Two ball bearings 6207 C4 (35 × 72 × 17) carry a shaft in the neck of a robot's wrist. Their outer rings sit in one straight bore of 72 mm and have to be held apart.

- Measured back from the wrist centre, the front bearing ends at 117 mm and the rear one begins at 219.
- The front ring rests on a shoulder; a reducer presses on the rear ring through shims that are fitted to the measured stack.
- Only the outer rings may be touched. The shaft between the bearings is 41 mm and turns. There it is a collar 102 mm long, and the inner rings sit against its two ends.
- Gear thrust is about 0.4 kN.
- It slides in by hand after the front bearing, in oil.
- 1,500 a year.

The length follows from the bearings: 219 − 117 = 102 mm. The two ends must be parallel, or the rings are tilted. The length matters too: the shims make up the stack behind the rear ring, but not a difference between the spacer and the shaft's collar, which would load the two bearings against each other. So I hold the spacer to 102 ± 0.02 mm, and the collar needs the same; the 0.04 mm by which they may then differ is within the axial play of C4 bearings.

So I turn it from C45 tube. The outside is 71.8 mm, 0.2 under the bore, which lets it slide in by hand and still keeps it centred on the rings. The bore is 64 mm. That leaves an end face 2.9 mm wide between its chamfers, which bears on the outer rings and stays clear of the cages, and it gives the turning shaft 11.5 mm of room all round.

The end face has 620 mm², but the rings' own corners are rounded by about 1.1 mm, so they meet some 510 mm² of it, and 0.4 kN of thrust makes 0.8 MPa. Strength decides nothing here, and the steel needs no hardening. Small chamfers at all four edges keep burrs off the ring faces.

The part in build123d (millimetres):

```python
"""Neck spacer."""

import math
from collections import namedtuple
from build123d import *

HERE = Location()
CUT = Mode.SUBTRACT


def corners(x, y):
    return [(x, y), (-x, y), (-x, -y), (x, -y)]


def stepped(start, *steps, lead=0.5, bore=False, cones=()):
    """(radius, z) along a shaft or bore of steps (diameter, end), with a lead-in on each outer corner; a diameter in `cones` begins with a longer one (from, length)."""
    way, points = -1 if bore else 1, []
    for k, (d, end) in enumerate(steps):
        first, last = (not 0 <= n < len(steps) or way * (d - steps[n][0]) > 2 * lead + 0.2 for n in (k - 1, k + 1))
        small, length = cones[d] if d in cones else (d - 2 * way * lead, lead)
        points += [(small / 2, start), (d / 2, start + length)] if first else [(d / 2, start)]
        points += [(d / 2, end - lead), (d / 2 - way * lead, end)] if last else [(d / 2, end)]
        start = end
    return points


def bored(start, *steps, lead=0.5):
    return stepped(start, *steps, lead=lead, bore=True)


KEY = {5: (5, 3, 2.3), 6: (6, 3.5, 2.8), 10: (8, 5, 3.3)}
GROOVE_WIDE = 2.5
GROOVE_DEEP = 1.55
Turned = namedtuple("Turned", "outside inside", defaults=[()])
Reducer = namedtuple("Reducer", "rear_d rear flange_d flange nose_d nose out_d out back pilot_d race input_d collar bore rear_bore")
A4_GEAR = Reducer(86, 8, 220, 55, 178, 92, 150, 97, 8, 72, 9, 52, 50, 38, 52.1)
PILOT = 5
A4_BEHIND = 340
NECK_BACK = A4_GEAR.out - A4_BEHIND
NECK_SHOULDER = -100
NECK_SHIMS = (56, 71.8, 2)
NECK_BEARINGS = [NECK_BACK + PILOT + NECK_SHIMS[-1], NECK_SHOULDER - 17]
NECK_SPACER = Turned(stepped(NECK_BEARINGS[0] + 17, (71.8, NECK_BEARINGS[1])), bored(NECK_BEARINGS[0] + 17, (64, NECK_BEARINGS[1])))


def rim(circles, grow=0):
    """Tangent points of a line drawn anticlockwise round circles (x, y, r); a negative r is an inside corner. Gives (in, middle, out) for each."""
    circles = [(Vector(x, y), r + grow) for x, y, r in circles]
    normals = []
    for (a, ra), (b, rb) in zip(circles, circles[1:] + circles[:1]):
        normals.append(math.atan2((b - a).Y, (b - a).X) - math.acos((ra - rb) / (b - a).length))
    points = []
    for (centre, r), before, after in zip(circles, normals[-1:] + normals, normals):
        sweep_angle = (after - before) % math.tau - (math.tau if r < 0 else 0)
        points.append([centre + Vector(math.cos(t), math.sin(t)) * r for t in (before, before + sweep_angle / 2, after)])
    return points


def outline(circles, grow=0):
    """A sketch of straight sides and round corners."""
    points = rim(circles, grow)
    edges = []
    for (a, middle, b), (following, _, _) in zip(points, points[1:] + points[:1]):
        edges += [Edge.make_three_point_arc(a, middle, b)] if (a - middle).length > 1e-4 else []
        edges += [Edge.make_line(b, following)] if (b - following).length > 1e-4 else []
    return Face(Wire(edges))


def prism(circles, z0, z1, at=HERE, mode=Mode.ADD, grow=0):
    return extrude(at * Pos(0, 0, z0) * outline(circles, grow), z1 - z0, Plane(at).z_dir, mode=mode)


def spin(profile, at=HERE, mode=Mode.ADD):
    """Revolves a closed outline of (radius, z)."""
    return revolve(at * Face(Wire.make_polygon([(r, 0, z) for r, z in profile])), Axis(at), mode=mode)


def disc(d, z0, z1, at=HERE, mode=Mode.ADD, bore=0, taper=0):
    """A round boss or ring; taper makes it that much smaller in radius at z1."""
    return spin([(bore / 2, z0), (d / 2, z0), (d / 2 - taper, z1), (bore / 2, z1)], at, mode)


def turn(piece):
    """Revolves a turned piece from its outside and its bore."""
    z0, z1 = piece.outside[0][1], piece.outside[-1][1]
    inside = list(piece.inside) or [(0, z1)]
    return spin(piece.outside + inside[::-1] + ([(0, z0)] if inside[0][1] > z0 else []))


def groove(root, z0, z1):
    disc(root + 20, z0, z1, mode=CUT, bore=root)


def spanner_flats(*pairs):
    for across, z0, z1 in pairs:
        for way in (1, -1):
            prism([(way * across + x, y, 0) for x, y in corners(across / 2, across)], z0, z1, mode=CUT)


def groove_line(seal, grow=0):
    return seal.at * (outline(seal.circles, grow).outer_wire() if len(seal.circles) > 1 else Wire.make_circle(seal.circles[0][2] + grow))


def face_grooves(*seals):
    for seal in seals:
        extrude(Face(groove_line(seal, GROOVE_WIDE / 2), [groove_line(seal, -GROOVE_WIDE / 2)]), GROOVE_DEEP, -Plane(seal.at).z_dir, mode=CUT)


def drill(*groups):
    """Plain and tapped holes. A blind thread ends in its core hole and the drill's point."""
    cutters = []
    for h in groups:
        r, core, deep = h.d / 2, (h.d - h.pitch) / 2, h.depth + 2 * h.pitch
        tip = [(core, -h.depth), (core, -deep), (0, -deep - core * math.tan(math.radians(20)))] if h.pitch and not h.through else [(0, -h.depth - 0.3 * h.d * h.pointed)]
        cutter = Solid.revolve(Face(Wire.make_polygon([(x, 0, z) for x, z in [(0, 0), (r, 0), (r, -h.depth), *tip]])), 360, Axis.Z)
        cutters += [h.at * Pos(x, y) * cutter for x, y in h.spots]
    add(cutters, mode=CUT)


def key_place(seat):
    return Pos(seat.d / 2 - KEY[seat.width][1], 0, seat.z)


def key_form(width, length, at=HERE, mode=Mode.ADD):
    reach = (length - width) / 2
    prism([(0, -reach, width / 2), (0, reach, width / 2)], 0, KEY[width][0], at * Plane.YZ.location, mode)


def keyseats(seats, mode=CUT):
    for seat in seats:
        key_form(seat.width, seat.length, key_place(seat), mode)


def turned(piece, *groups, keys=(), grooves=(), seals=(), flats=()):
    """A turned piece with its holes, keyseats and grooves."""
    with BuildPart() as part:
        turn(piece)
        keyseats(keys)
        spanner_flats(*flats)
        face_grooves(*seals)
        for sizes in grooves:
            groove(*sizes)
        if groups:
            drill(*groups)
    return part.part


result = turned(NECK_SPACER)
```
